A motor's rear housing needs a removable cover, taken off whenever the encoder plug is reached, that keeps dust out to IP50. The housing's end face is 74 mm square about the shaft axis, with corners cut back so that mounting screws can pass: walls 27 mm from the axis run in until 33 mm from it, where a slant joins them; the cover may not stand out into those corners. It closes a 62 mm bore over an O-ring of 1.5 mm cord, which lies in a groove 1.2 mm deep with an inner wall of 63.6 mm diameter, and four M3 threads wait on radius 38.4 mm at 55° clockwise from the top, seen from the motor's front, and every 90° on. Housing and cover are painted black, except where they meet. No outside load acts on the cover, and 1,500 a year are made.

With the groove already in the housing, the cover can be a flat plate. It is laser-cut from 5052 sheet, 2 mm thick, so it needs no tool and no machining. That is the usual stock size: a plate only 0.1 mm thinner, at 1.9 mm, would have to be machined down from it.

Its outline repeats the housing's end face, with the same recessed corners, and leaves the mounting screws' path open. The four holes are 3.4 mm, ordinary clearance for M3.

The plate's inner face is masked for painting, so that it seats metal to metal on the housing. The O-ring stands 0.3 mm out of its groove and is squeezed by that amount, a fifth of its cord, however hard the screws are tightened. The screws lie outside the O-ring, at radius 38.4 mm against about 33.3 mm, so their holes need no seals of their own.

The part in FreeCAD (millimetres):

```python
"""Lid. z = 0 is the face that lies on the housing, and z points away from the motor.

x points to the motor's top, and y to the right as seen from its front. Turned over, the plate misses its threads.
"""

import math
import FreeCAD as App
import Part
from FreeCAD import Vector

CLEARANCE = {2.5: 2.9, 3: 3.4, 4: 4.5}
FLAT, RECESS, RECESS_ROOT = 37, 27, 33  # from the axis: flats, walls of the corner recesses, foot of these walls
ROOT_R = 1
BODY_SCREW_R = 38.4
SHIELD_SCREW_ANGLE = 55
LID_T = 2  # stock sheet


def polar(radius, angle):
    return radius * math.cos(math.radians(angle)), radius * math.sin(math.radians(angle))


def circle_of(radius, count, start=0):
    return [polar(radius, start + 360 * k / count) for k in range(count)]


def repeated(corners, count):
    turns = [polar(1, 360 * k / count) for k in range(count)]
    return [(x * c - y * s, x * s + y * c, r) for c, s in turns for x, y, r in corners]


PLAIN_OUTLINE = repeated([(RECESS_ROOT, -RECESS, ROOT_R), (FLAT, -RECESS, 0.8), (FLAT, RECESS, 0.8), (RECESS_ROOT, RECESS, ROOT_R)], 4)


def rounded(corners):
    """For each corner: where its arc begins, its middle, and where it ends."""
    arcs = []
    for before, (x, y, r), after in zip(corners[-1:] + corners[:-1], corners, corners[1:] + corners[:1]):
        tip = Vector(x, y, 0)
        back = (Vector(before[0], before[1], 0) - tip).normalize()
        on = (Vector(after[0], after[1], 0) - tip).normalize()
        half = back.getAngle(on) / 2
        middle = tip + (back + on).normalize() * (r / math.sin(half) - r)
        arcs.append((tip + back * (r / math.tan(half)), middle, tip + on * (r / math.tan(half))))
    return arcs


def outline(corners):
    """A face with these corners, at z = 0."""
    arcs = rounded(corners)
    edges = []
    for (start, middle, end), following in zip(arcs, arcs[1:] + arcs[:1]):
        edges.append(Part.Arc(start, middle, end).toShape())
        edges.append(Part.LineSegment(end, following[0]).toShape())
    return Part.Face(Part.Wire(edges))


LID_SCREWS = circle_of(BODY_SCREW_R, 4, SHIELD_SCREW_ANGLE)

lid = outline(PLAIN_OUTLINE).extrude(Vector(0, 0, LID_T))
for x, y in LID_SCREWS:
    lid = lid.cut(Part.makeCylinder(CLEARANCE[3] / 2, LID_T + 2, Vector(x, y, -1)))

result = lid
Part.show(result)
```
